- Holds down a polyurethane buffer spring in a tether's shock absorber, and ends its stroke.
- Datum: axis of the steel spring housing, top of its rim. Rim: 68 mm outside, 62.5 mm inside its chamfer.
- Spring: 50 mm outside, 17 mm bore, swelling to 59 mm when squeezed. Its top stands 20 mm above the rim at rest.
- A shoulder screw, 16 mm shoulder and 24 mm head, passes down the middle and pulls on the cap. The head's underside is 30 mm above the rim at rest.
- The spring pushes with 2 kN at rest and 10 kN after 20 mm, when the cap must land on the rim.
- Steel cheeks stand 46 mm to each side of the axis.
- Runs wet in sea water.
- 30 per year.

Between the spring's top and the screw's head there are 10 mm, so that is the cap's thickness. As a beam across its diameter it carries 5 kN on each half, about 5 mm outside the head's support: 25 N m over (68 - 16.5) x 10²/6 mm³, or 29 MPa.

I turn it from 316 bar, in one chucking with drilling and parting. The 68 mm diameter matches the housing, so the cap lands on the whole width of the rim, about 560 mm², and covers the spring even when it has swelled to 59 mm.

The 16.5 mm bore slides freely over the screw's shoulder and leaves the head a seat of about 240 mm², which bears 42 MPa. The face under the spring is flat, and the upper edge has a 1 mm chamfer.

The model, in build123d:

```python
"""Spring cap. z = 0 is its underside, 20 mm above the housing's rim at rest and on it at the end of the stroke; z points up, to the screw's head."""

import math
from build123d import *

CLEAR = {3: 3.4, 4: 4.5, 5: 5.5, 6: 6.6, 8: 9, 10: 11, 12: 13.5, 16: 16.5, 24: 24.5}
BARREL_D = 68
STEM_BOLT_SHOULDER = (16, 120)
CAP_T, CAP_BORE = 10, CLEAR[STEM_BOLT_SHOULDER[0]]
_b = BARREL_D / 2
CAP_OUT = [(_b - 1, CAP_T), (_b, CAP_T - 1), (_b, 0)]


def outline(points):
    """A face through these corners; a third number rounds the corner."""
    runs = []
    for k, (x, y, *r) in enumerate(points):
        corner = Vector(x, y)
        a, b = ((Vector(*points[j % len(points)][:2]) - corner).normalized() for j in (k - 1, k + 1))
        if not r or not r[0]:
            runs.append([corner])
            continue
        half = math.radians(a.get_angle(b)) / 2
        reach, crown = r[0] / math.tan(half), r[0] / math.sin(half) - r[0]
        runs.append([corner + a * reach, corner + (a + b).normalized() * crown, corner + b * reach])
    edges = [Edge.make_three_point_arc(*run) for run in runs if len(run) == 3]
    edges += [Edge.make_line(a[-1], b[0]) for a, b in zip(runs, runs[1:] + runs[:1]) if (a[-1] - b[0]).length > 1e-6]
    face = Face(Wire(edges))
    return face if face.normal_at().Z > 0 else -face


def spin(profile, bore=0, mode=Mode.ADD):
    """Revolves a profile about z, closed along the axis or a bore."""
    revolve(Plane.XZ * outline([*profile, (bore / 2, profile[-1][1]), (bore / 2, profile[0][1])]), Axis.Z, mode=mode)


with BuildPart() as cap:
    spin(CAP_OUT, CAP_BORE)

result = cap.part
```
